Inside a dental syringe, a spring-loaded slider presses a glass cartridge forward and guides the plunger rod. Datum: a step in the barrel, z = 0, forward positive.

- Barrel: 10 mm bore behind the step, 9.3 mm in front. The slider's front face rests on the step when no cartridge is in.
- Cap: end face 8 to 9.2 mm across at z = -22.5. The slider must stop there after 10 mm of travel.
- Spring: 7.7 mm outside; front end at z = -10.1 with the slider at rest; up to 22 N.
- Rod: 5.42 mm, sliding freely.
- Harpoon on the rod's front end: collar 6.2 mm across and 1.5 thick, then a 5.2 mm spear. Pulled back, the collar must catch the slider, and the point must be sheltered from the incoming cartridge.
- Cartridge: up to 9.0 mm across, bore 6.9. It may lie on the barrel's wall and must be centred. Its rubber stopper must come off the harpoon on a full pull.
- Pull up to 50 N; steam at 136 °C, dry heat at 180 °C; 8,000 a year.

The stops fix the length: 22.5 - 10 = 12.5 mm. I turn it from C360 brass with all sliding faces in one chucking, then nickel-plate it. It is 9.9 mm outside, for 0.1 mm of play in the barrel.

The front is a 90° dish, 9.4 mm at its mouth. That is wider than the 9.3 mm bore, so it catches a glass rim lying on the wall and centres it.

Inside the dish a recess 6.4 mm across and 7.6 mm deep swallows collar and spear, 6.7 mm together. The point ends 0.9 mm behind the front face. The recess floor, round a 5.5 mm rod bore, is what the collar pulls on.

The flat between recess and dish, 0.6 mm below the front face, strips the stopper. It overlaps a 6.9 mm stopper by only 0.25 mm all round, so this needs a trial with real cartridges. An 8 mm pocket, 2.4 mm deep, seats the spring.

The part in FreeCAD (millimetres):

```python
"""Guide bearing. Here z = 0 is its rear face, 12.5 mm behind the barrel's step when the slider is at rest; +z is forward."""

from math import radians, tan
import FreeCAD as App
import Part
from FreeCAD import Vector

EDGE = 0.3  # break on edges
CHAMBER_D = 9.3
STOP_D = 10
POCKET_D = 8
GUIDE_D = 5.5  # reamed in cap and bearing; the rod's play comes off the rod
BEARING_D = STOP_D - 0.1
BEARING_L = 12.5
RECESS_D, RECESS_L = 6.4, 7.6  # shelters collar and harpoon
LEDGE_D = 8.2  # flat round the recess, which strips the stopper off the harpoon
DISH_D, DISH_ANGLE = CHAMBER_D + 0.1, 90  # picks the cartridge's glass rim up from the chamber's wall and centres it
SPRING_SEAT_L = 2.4  # the spring's pocket in the bearing


def cone(d, angle):
    """Height of a cone of this diameter and included angle."""
    return d / 2 / tan(radians(angle / 2))


def half(*corners):
    """Half section of a round piece, from corners (diameter, z)."""
    points = [Vector(d / 2, 0, z) for d, z in corners]
    return Part.Face(Part.makePolygon(points + points[:1]))


floor, ledge = BEARING_L - RECESS_L, BEARING_L - cone(DISH_D - LEDGE_D, DISH_ANGLE)
bearing = half(
    (POCKET_D, 0), (BEARING_D - 2 * EDGE, 0), (BEARING_D, EDGE), (BEARING_D, BEARING_L), (DISH_D, BEARING_L),
    (LEDGE_D, ledge), (RECESS_D, ledge), (RECESS_D, floor), (GUIDE_D, floor), (GUIDE_D, SPRING_SEAT_L), (POCKET_D, SPRING_SEAT_L),
).revolve(Vector(0, 0, 0), Vector(0, 0, 1), 360)

result = bearing
Part.show(result)
```
